The handwheel of a grill's winch needs a hub that joins wheel, ratchet and shaft. Distances are outward from the outer face of the post that carries the shaft.

The shaft is 20 mm bright bar and ends at 66 mm. A bush flange stands 3 mm proud of the post; leave about 0.5 mm of end play. The ratchet wheel, 8 mm thick with a 26 mm bore, lies from 6 to 14 mm. Five round spokes, 10 mm thick, come in radially at 50 mm and are welded on. The wheel's rim surrounds the hub from 30 to 70 mm.

With 90 kg on the ropes the ratchet holds 10 Nm through this part. The wheel must come off the shaft for service, and rain gets everywhere. 300 a year.

Everything here is concentric, so the hub is turned from stainless 304 bar: 30 mm in diameter, 66.5 mm long, from 3.5 to 70 mm.

At the inner end a spigot of 25.8 mm, 10.5 mm long, enters the ratchet's bore. Its shoulder sets the ratchet at the right distance, and the two are welded.

A 5 mm spring pin through hub and shaft carries the torque and can be driven out again. At 10 Nm each of its two shear planes sees 10 / 0.020 = 500 N, which is little for such a pin. Its hole is 22 mm from the post, 8 mm from both the ratchet and the rim's edge, so a punch can reach it.

The 20 mm bore is finished to H7 only after the spokes and ratchet are welded, as the heat would pull it out of round. A 22 mm mouth leads the shaft in.

The part in OpenSCAD (millimetres):

```openscad
// Hub. Z runs outward from its inner end, which lies 3.5 mm from the post.

$fn = 96;

HEAVY = 5;
EDGE = 0.5;
SHAFT_D = 20;
MOUTH_D = SHAFT_D + 2;
END_PLAY = 0.5;
BUSH_FLANGE_T = 3;
HUB_D = 30;
HUB_L = 66.5;
HUB_START = BUSH_FLANGE_T + END_PLAY;
RATCHET_BORE = 26;
CROSS_PIN_D = 5;
CROSS_PIN_AT = 22;  // a punch reaches the pin between ratchet and rim
RATCHET_T = 8;
LEVER_AT = 7.5;
RATCHET_AT = LEVER_AT + (HEAVY - RATCHET_T) / 2;  // centred on the pawl, a 5 mm thick lever that starts 7.5 mm from the post
SPIGOT_D = RATCHET_BORE - 0.2;
SPIGOT_L = RATCHET_AT + RATCHET_T - HUB_START;

module cross_pin() {
    translate([0, 0, CROSS_PIN_AT - HUB_START])
        rotate([90, 0, 0])
            cylinder(d = CROSS_PIN_D, h = 2 * HUB_D, center = true);
}

module body() {
    rotate_extrude()
        polygon([
            [MOUTH_D / 2, 0],
            [SPIGOT_D / 2 - EDGE, 0],
            [SPIGOT_D / 2, EDGE],
            [SPIGOT_D / 2, SPIGOT_L],
            [HUB_D / 2, SPIGOT_L],
            [HUB_D / 2, HUB_L - EDGE],
            [HUB_D / 2 - EDGE, HUB_L],
            [SHAFT_D / 2, HUB_L],  // H7
            [SHAFT_D / 2, (MOUTH_D - SHAFT_D) / 2],
        ]);
}

difference() {
    body();
    cross_pin();
}
```
